- Stands upright inside a robot's welded box stand, directly over one of its two floor runners, and carries fore-and-aft force from the top sheet down to that runner.
- From the robot's axis, the cross plates it meets have their inner faces at -214 and +214 mm.
- From the floor, the runner's top is at 100 mm and the underside of the top sheet at 522 mm.
- The cross plates are 6 mm sheet and bend easily fore and aft.
- Worst force along the top edge: 13 kN, when the arm hits a stop.
- The stand is open below, so some paint mist reaches it; two in each stand, 1,600 a year.

Without this piece the fore-and-aft force would reach the runner by bending the 6 mm cross plates, which are weak in that direction. A full panel turns it into shear. I make it 428 × 422 mm, so that it touches both cross plates, the runner and the top sheet and can be welded to all four.

At 6 mm thick, 13,000 N / (428 × 6) is only 5 MPa. Diagonal braces could carry that too, but they would need more cuts and more fitting before welding. The thickness matches the cross plates, so both come from the same S235 sheet on the laser and weld at the same settings. The panel is a plain rectangle, without holes or bends.

The part in build123d (millimetres):

```python
"""Pedestal stiffener, drawn lying flat: x runs fore and aft from the robot's axis, y is the height above the floor, and z the thickness."""

import math
from typing import NamedTuple
from build123d import *

PITCH = {3: 0.5, 4: 0.7, 5: 0.8, 6: 1, 8: 1.25, 10: 1.5, 12: 1.75, 16: 2, 20: 2.5, 24: 3}  # ISO 261
CLEAR = {3: 3.4, 4: 4.5, 5: 5.5, 6: 6.6, 8: 9, 10: 11, 12: 13.5, 16: 17.5, 20: 22}  # ISO 273
SINK = {4: 8, 5: 10, 6: 11, 8: 15, 10: 18, 12: 20, 16: 26, 20: 40}
DRAFT = 1.5
LEAD_IN = 0.5
WAYS = {"+X": (1, 0, 0), "-X": (-1, 0, 0), "+Y": (0, 1, 0), "-Y": (0, -1, 0), "+Z": (0, 0, 1), "-Z": (0, 0, -1)}


class Seat(NamedTuple):
    """A round face or bore that looks along up: its floor lies at level and its mouth rise above that. island leaves a spigot."""
    name: str
    up: str
    level: float
    d: float
    rise: float
    at: tuple = (0, 0)
    fit: bool = False
    island: float = 0


class Flat(NamedTuple):
    """A milled face, pocket or keyway between the limits u and v, with corners of radius r."""
    name: str
    up: str
    level: float
    u: tuple
    v: tuple
    rise: float
    r: float = 11


class Holes(NamedTuple):
    """Holes from level inward: "tap", "clear" (for that screw), "drill" or "ream". sink is the height of a counterbore above level, and run_out how far the drill goes past the reamer."""
    name: str
    up: str
    level: float
    at: list
    kind: str
    size: float
    depth: float
    sink: float = 0
    sink_d: float = 0
    run_out: float = 1


def sleeve(bore, od, z0, z1):
    return [(bore / 2, z0), (od / 2, z0), (od / 2, z1), (bore / 2, z1)]


PEDESTAL_X = (-660, 900)
PEDESTAL_HIGH = 430
TOP_SHEET = 8
WEB_SHEET = 6
WEB_X = (PEDESTAL_X[0], -214 - WEB_SHEET, 214, PEDESTAL_X[1] - WEB_SHEET)
SKID = 100
DECK = SKID + PEDESTAL_HIGH


def point(up, level, at=(0, 0)):
    """The point at level on the axis of up, with at on the two other axes."""
    p = list(at)
    p.insert("XYZ".index(up[1]), level)
    return tuple(p)


def spot(up, level, at=(0, 0), turn=0):
    """A place at that point, with its z along up."""
    return Plane(point(up, level, at), x_dir=point(up, 0, (1, 0)), z_dir=WAYS[up]).location * Rot(0, 0, turn)


def outline(corners):
    """A sketch through corners (u, v) or (u, v, radius)."""
    if sum(a[0] * b[1] - a[1] * b[0] for a, b in zip(corners, corners[1:] + corners[:1])) < 0:
        corners = corners[::-1]
    bends = []
    for a, b, c in zip(corners[-1:] + corners, corners, corners[1:] + corners[:1]):
        here, r = Vector(b[:2]), b[2] if len(b) > 2 else 0
        p, q = (Vector(a[:2]) - here).normalized(), (Vector(c[:2]) - here).normalized()
        half = math.radians(p.get_angle(q)) / 2
        bends.append([here + p * (r / math.tan(half)), here + (p + q).normalized() * (r / math.sin(half) - r), here + q * (r / math.tan(half))] if r else [here])
    with BuildSketch() as sketch:
        with BuildLine():
            for bend, following in zip(bends, bends[1:] + bends[:1]):
                if len(bend) > 1:
                    ThreePointArc(*bend)
                if (following[0] - bend[-1]).length > 1e-6:
                    Line(bend[-1], following[0])
        make_face()
    face = sketch.face()
    return face if face.normal_at().Z > 0 else -face


def oblong(u, v, r=0):
    return [(u[0], v[0], r), (u[1], v[0], r), (u[1], v[1], r), (u[0], v[1], r)]


def seen_from(up, corners):
    """Corners on the two other axes, as they lie in spot(up, ...)."""
    return [(c[0], c[1] if up in ("+X", "-Y", "+Z") else -c[1], *c[2:]) for c in corners]


def slab(up, level, corners, height, draft=DRAFT, edge=0):
    """An outline drawn from level along up, with draft, and its far edge rounded."""
    with BuildPart() as part:
        extrude(outline(seen_from(up, corners)), height, taper=draft)
        if edge:
            fillet(part.faces().sort_by(Axis.Z)[-1].edges(), edge)
    return spot(up, level) * part.part


def turned(profile, up="+Z", at=(0, 0)):
    """A profile (r, z) revolved about the axis up through at."""
    with BuildPart() as part:
        revolve(Plane.XZ * outline(list(profile)), Axis.Z)
    return spot(up, 0, at) * part.part


def drilled(holes):
    """Diameter and depth of the drill that makes or opens these holes."""
    if holes.kind == "tap":
        return round(holes.size - PITCH[holes.size] + 0.01, 1), holes.depth + 2 * PITCH[holes.size]
    if holes.kind == "ream":
        return round(holes.size - 0.2, 1), holes.depth + holes.run_out
    return CLEAR[holes.size] if holes.kind == "clear" else holes.size, holes.depth


def machine(features):
    """Cuts faces, bores, grooves and holes from the part that is being built."""
    cutters = []
    for f in features:
        if isinstance(f, Flat):
            cutters.append(slab(f.up, f.level, oblong(f.u, f.v, f.r), f.rise, 0))
            continue
        if isinstance(f, Holes):
            d, deep = drilled(f)
            profile = [(0, -deep - d / 2 / math.tan(math.radians(70))), (d / 2, -deep)]
            profile += [(d / 2, -f.depth), (f.size / 2, -f.depth), (f.size / 2, 0)] if f.kind in ("tap", "ream") else [(d / 2, 0)]
            profile += [((f.sink_d or SINK[f.size]) / 2, z) for z in (0, f.sink) if f.sink] + [(0, f.sink)]
        elif isinstance(f, Seat) and f.fit:
            profile = [(0, 0), (f.d / 2, 0), (f.d / 2, f.rise - LEAD_IN), (f.d / 2 + LEAD_IN, f.rise), (0, f.rise)]
        elif isinstance(f, Seat) and f.island:
            profile = [(f.island / 2, 0), (f.d / 2, 0), (f.d / 2, f.rise), (f.island / 2 - LEAD_IN, f.rise), (f.island / 2, f.rise - LEAD_IN)]
        else:
            profile = sleeve(0, f.d, 0, f.rise)
        cutter = turned(profile)
        cutters += [spot(f.up, f.level, at) * cutter for at in (f.at if isinstance(f, Holes) else [f.at])]
    if cutters:
        add(cutters, mode=Mode.SUBTRACT)


def pierced(corners, *patterns):
    """A flat outline with round holes: each pattern is (points, diameter)."""
    with BuildSketch() as flat:
        add(outline(corners))
        for points, d in patterns:
            with Locations(*points):
                Circle(d / 2, mode=Mode.SUBTRACT)
    return flat.sketch


sketch = pierced(oblong((WEB_X[1] + WEB_SHEET, WEB_X[2]), (SKID, DECK - TOP_SHEET)))
thickness = WEB_SHEET
cuts = ()

with BuildPart() as plate:
    extrude(sketch, thickness, dir=(0, 0, 1))
    machine(cuts)

result = plate.part
```
